- Covers the turning neck of a robot between its torso and its head. It stands still itself.
- Datum: the torso's top face, on the neck's axis.
- Torso: two half shells close round the part, in a hole 89.4 mm in diameter through a 3 mm wall. They alone must hold it, up and down.
- Inside, a mechanism with its cables turns and needs 75 mm in diameter.
- Above, a round cap 103 mm in diameter turns with the head. Its lower edge is 97.5 mm up, and must not rub.
- The head comes to 77 mm from the axis. 25 mm must stay free for fingers.
- Load: a hand that grips or leans on it.
- Volume: 100 a year. It is wiped daily and seen from all sides.

The shells can hold the cover only if it has a groove: a collar above their wall and a bead below. Both are undercuts on a closed ring. Blow moulding makes them in one piece in a simple split mould; an injection mould would need a collapsing core.

The groove is 89 mm in diameter and 3.4 mm high, for a 3 mm wall. The bead below is 98 mm across, so it overlaps the hole by 4.3 mm all round and cannot pull out.

Outside, the cover is 103 mm across. It lines up with the cap and leaves 25.5 mm to the head. Two round ribs between plain collars stiffen the 2 mm ABS wall against a squeezing hand. The narrowest inside is 85 mm, clear of the mechanism.

The top is trimmed at 96 mm, 1.5 mm below the cap. Waste is blown beyond both ends and cut off, so the edges are true. Paint covers the mould's parting line.

The model, in FreeCAD:

```python
"""Neck cover."""

import math

import FreeCAD as App
import Part
from FreeCAD import Vector

TORSO_TOP = 869
WALL = 3  # of the formed shells
RIB_D, RIB_ROOT_D = 103, 89
NECK_COLLAR, NECK_PITCH, NECK_RIBS = 23.6, 22.7, 2
NECK_TOP = 965
COVER_WALL, BEAD_D, BEAD_H, COVER_PLAY = 2, 98, 6, 0.4  # a bead traps each ribbed cover under its shell
COLLAR_FOOT_R = 2.5
COVER_FOOT = -WALL - COVER_PLAY - BEAD_H - 3
NECK_FORM = (NECK_COLLAR, NECK_PITCH, NECK_RIBS, NECK_TOP - TORSO_TOP)


def polar(x, z, r, angle):
    """The point at an angle on a circle in the XZ plane."""
    a = math.radians(angle)
    return Vector(x + r * math.cos(a), 0, z + r * math.sin(a))


def cover_side(form, inset):
    """The edges of one side of a ribbed cover, from foot to top, set in from its outline."""
    collar, pitch, ribs, height = form
    root = RIB_ROOT_D / 2
    rib_r = pitch / 2
    rib_x = RIB_D / 2 - rib_r
    bead_z = -WALL - COVER_PLAY - BEAD_H / 2
    meet = math.degrees(math.acos((root - rib_x) / rib_r))  # where a rib runs into the root
    lip = rib_r - rib_r * math.sin(math.radians(meet))

    # arcs as centre x, centre z, radius, start angle, end angle
    arcs = [
        (root, bead_z - BEAD_H / 2, inset, 180, 90),
        (BEAD_D / 2 - BEAD_H / 2, bead_z, BEAD_H / 2 - inset, -90, 90),
        (root, bead_z + BEAD_H / 2, inset, -90, -180),
        (root, 0, inset, 180, 90),
        (RIB_D / 2 - COLLAR_FOOT_R, COLLAR_FOOT_R, COLLAR_FOOT_R - inset, -90, 0),
        (rib_x, collar - rib_r, rib_r - inset, 0, meet),
    ]
    for k in range(ribs + 1):
        z = collar + k * pitch
        arcs.append((root, z - lip, inset, meet - 180, -180))
        arcs.append((root, z + lip, inset, 180, 180 - meet))
        # the last one is the top collar, which goes on straight
        arcs.append((rib_x, z + rib_r, rib_r - inset, -meet, meet if k < ribs else 0))

    edges = []
    at = Vector(root - inset, 0, COVER_FOOT)
    for x, z, r, a0, a1 in arcs:
        start, end = polar(x, z, r, a0), polar(x, z, r, a1)
        if at.distanceToPoint(start) > 1e-6:
            edges.append(Part.LineSegment(at, start).toShape())
        if r > 0:
            edges.append(Part.Arc(start, polar(x, z, r, (a0 + a1) / 2), end).toShape())
        at = end
    edges.append(Part.LineSegment(at, Vector(RIB_D / 2 - inset, 0, height)).toShape())
    return edges


form = NECK_FORM

outer = cover_side(form, 0)
inner = cover_side(form, COVER_WALL)
top = Part.makeLine(Vector(RIB_D / 2, 0, form[3]), Vector(RIB_D / 2 - COVER_WALL, 0, form[3]))
foot = Part.makeLine(Vector(RIB_ROOT_D / 2 - COVER_WALL, 0, COVER_FOOT), Vector(RIB_ROOT_D / 2, 0, COVER_FOOT))
section = Part.Face(Part.Wire(outer + [top] + inner[::-1] + [foot]))
cover = section.revolve(Vector(0, 0, 0), Vector(0, 0, 1), 360)

result = cover
Part.show(result)
```
